A driverless truck's control cabinet hangs ahead of two upright posts, and one of these parts on each side holds it there. Distances run forward from the post's front face, and heights from the floor. A mounting plate, 9.5 mm thick and 1,423 to 1,716 mm high, ends against the part's inner face, its front 338 mm forward. The post's flat inner flank continues into the edge of a 12.7 mm plate, 102 mm wide and welded on the post, that rises forward at 26 degrees, its underside at 1,668 mm at the post, and reaches 200 mm forward. A hood roof lies below 1,396 mm. Cabinet and contents weigh about 35 kg, centred 415 mm forward, and someone may hang on its front, 500 mm forward, with 500 N. Indoor use; 400 a year.

The part is a flat bracket, and its outline joins up what it has to meet. The front edge is as tall as the mounting plate, 293 mm, so that plate can be welded along its whole end. The top edge follows the sloping plate at 26 degrees, and the rear laps 40 mm on to the post's flank. The lower edge climbs back to the post, which saves weight. It starts at 1,423 mm, 27 mm above the hood.

Where the sloping plate ends, the bracket is about 257 mm deep. Cabinet and person make some 220 N m there, half for each side: 110 N m on 69,900 mm³ is under 2 MPa. The weak spot is the neck at the post, where the lower edge leaves only 28.3 mm, measured square to the slope. Cabinet and person make some 390 N m there, 195 N m for each side. On the bracket's own 850 mm³ that would be 230 MPa, and S235 yields at 235 MPa. The bracket must therefore be welded along the sloping plate's edge. Together the two have about 1,850 mm³ at the bracket's lower edge, which makes 105 MPa, under half the yield. The 6.35 mm thickness is enough only with that weld.

S235 is laser-cut, with no bends or holes. The same piece fits both sides, and it is painted after welding.

The model, in OpenSCAD:

```openscad
// Cabinet carrier. x runs backward, with the post's front face at POST_Y (419.75);
// y is the height from the floor, and z the thickness.

$fn = 96;

INCH = 25.4;
T6 = 6.35;
T19 = 19.05;
REAR_Y = 515;
POST_D = 3 * INCH;
POST_Y = REAR_Y - T19 - POST_D;
CAB_Y1 = 82;
CARRIER = [
    [CAB_Y1, 1423],
    [185, 1423, 10],
    [POST_Y - 10, 1655],
    [POST_Y + 40, 1620],
    [POST_Y + 40, 1662],
    [250, 1765],
    [235, 1716],
    [CAB_Y1, 1716]
];

function xy(p) = [p[0], p[1]];
function unit(v) = v / norm(v);

// The arc of radius r in the outer corner p, between its neighbours a and b, counterclockwise
function corner(a, p, b, r) =
    let (
        u = unit(a - p),
        v = unit(b - p),
        half = acos(u * v) / 2,
        centre = p + unit(u + v) * r / sin(half),
        start = atan2(u[0], -u[1]),
        sweep = 180 - 2 * half,
        steps = ceil(sweep * $fn / 360)
    )
    [for (i = [0 : steps])
        let (angle = start + sweep * i / steps)
        centre + r * [cos(angle), sin(angle)]];

// A closed outline through [x, y] or [x, y, corner radius]
module outline(points) {
    n = len(points);
    polygon([
        for (i = [0 : n - 1])
            let (p = points[i])
            each len(p) == 3
                ? corner(xy(points[(i + n - 1) % n]), xy(p), xy(points[(i + 1) % n]), p[2])
                : [p]
    ]);
}

linear_extrude(height = T6)
    outline(CARRIER);
```
